- Job: give a thin hull wall a sound thread and sealing face for a cable gland, switch or vent.
- Wall: aluminium 5052, 2 mm thick, with an 18 mm hole. Outside it curves with a 95 mm radius vertically and about 229 mm horizontally. The joint to the wall is permanent and watertight.
- Fitting: nylon, M12 x 1.5, thread 12 mm long below a flat round face of 17 mm diameter. It seals with a 12 x 1.5 mm O-ring.
- The fitting's face may stand at most 5 mm off the wall, or the fitting sticks out past the hull's rim. Inside, 15 mm is free.
- Splashed all the time, and under water now and then.
- 35 a year, seven in each hull.

A 2 mm wall holds little more than one turn of an M12 x 1.5 thread, so the thread needs a body of its own. I turn it from 6061-T6, which welds to the hull, in one chucking so that the seal's seat is square to the thread.

A 17.7 mm spigot drops into the 18 mm hole and locates the boss for welding. It reaches 9 mm in; with the 3 mm collar outside, that houses the fitting's 12 mm thread, of which nearly 11 mm engages below the seal's recess. About 2.8 mm of metal surrounds the thread.

The collar is 26 mm across. Its flat underside leaves less than 1 mm to the curved wall at the edge, which the weld closes. The O-ring lies in a recess 15.8 mm wide and 1.15 mm deep, so the 1.5 mm cord is squeezed by 23% when the fitting's 17 mm face lands on the metal around it.

The part in CadQuery (millimetres):

```python
"""Port boss."""

import cadquery as cq

EDGE = 0.4  # chamfer on the collar's outer rim
SPIGOT_PLAY = 0.3  # on the diameter, of the spigot in the wall's hole
PORT_THREAD = 12  # M12 x 1.5, as on cable glands and vents
PORT_HOLE = 18
BOSS_D, BOSS_H, BOSS_SPIGOT = 26, 3, 9
SEAL_SEAT_D = 15.8
SEAL_SEAT_DEPTH = 1.15

collar = cq.Workplane("XY").circle(BOSS_D / 2).extrude(BOSS_H).faces(">Z").edges().chamfer(EDGE)
spigot = cq.Workplane("XY").circle((PORT_HOLE - SPIGOT_PLAY) / 2).extrude(-BOSS_SPIGOT)

result = (
    collar.union(spigot)
    .faces(">Z")
    .workplane(origin=(0, 0, BOSS_H))
    .cboreHole(PORT_THREAD, SEAL_SEAT_D, SEAL_SEAT_DEPTH)
)
```
